Each end of a stacker's two lift chains needs an adjustable anchor: four a truck, 160 a year.

Measure down from the chain's end pin.
- The chain ends in a connecting link with a 5.72 mm pin and 15.9 mm between its plates. The next link's plates reach down to 11 mm above the pin.
- The anchor passes down through a 35 mm thick steel lug with a 13 mm hole. The lug's top is 31.5 mm below the pin at two places and 33.5 mm at the other two.
- The pull is 5.5 kN, or 11 kN if the other chain goes slack.
- The chains must be levelled against each other on the truck, then locked.
- The load comes and goes with every lift.

Adjusting under load and then locking calls for a threaded shank with nuts: two below the lug to carry, a thin one above to lock. The anchor is turned from heat-treated 42CrMo4 bar, so head and shank are one piece without a weld.

The head is 15 mm across and fits between the link's plates with 0.9 mm to spare. It ends 9 mm above the pin, 2 mm short of the next link. A 5.8 mm cross hole takes the pin.

The shank is M12. Its weakest section is the 9.4 mm relief under the head: 11 kN on 69 mm² is 159 MPa, and half that in normal work.

It reaches 100 mm below the pin. Where the lug sits lowest, its underside is at 68.5 mm; two 10.8 mm nuts leave about 10 mm of thread for adjusting.

The part in build123d (millimetres):

```python
"""Chain anchor."""

from build123d import *

ANCHOR_D, ANCHOR_HEAD_D, ANCHOR_ABOVE, ANCHOR_BELOW, ANCHOR_L, ANCHOR_RELIEF, ANCHOR_EYE = 12, 15, 9, 15, 100, 4, 5.8
LOW = (Align.CENTER, Align.CENTER, Align.MIN)


def outline(*corners):
    """A closed outline through corners (u, v) or (u, v, radius)."""
    with BuildSketch() as sketch:
        area = sum(a[0] * b[1] - b[0] * a[1] for a, b in zip(corners, corners[1:] + corners[:1]))
        Polygon(*[c[:2] for c in (corners if area > 0 else corners[::-1])], align=None)
        for c in corners:
            if len(c) > 2:
                fillet(sketch.vertices().sort_by_distance((c[0], c[1], 0))[0], c[2])
    return sketch.sketch


def boss(d, start, way, length, mode=Mode.ADD):
    with Locations(Plane(start, z_dir=way)):
        Cylinder(d / 2, length, align=LOW, mode=mode)


def drill(d, start, way, depth):
    boss(d, start, way, depth, Mode.SUBTRACT)


def half_section(*corners):
    """The half section (radius, z) of a round piece."""
    return Plane.XZ * outline(*corners)


r, head = ANCHOR_D / 2, ANCHOR_HEAD_D / 2
with BuildPart() as anchor:
    revolve(half_section((0, -ANCHOR_L), (r - 1.2, -ANCHOR_L), (r, 1.2 - ANCHOR_L), (r, -ANCHOR_BELOW - ANCHOR_RELIEF), (r - 1.3, -ANCHOR_BELOW - ANCHOR_RELIEF), (r - 1.3, -ANCHOR_BELOW),
                         (head, -ANCHOR_BELOW), (head, ANCHOR_ABOVE - 2), (head - 2, ANCHOR_ABOVE), (0, ANCHOR_ABOVE)), Axis.Z)
    drill(ANCHOR_EYE, (0, -head, 0), (0, 1, 0), ANCHOR_HEAD_D)

result = anchor.part
```
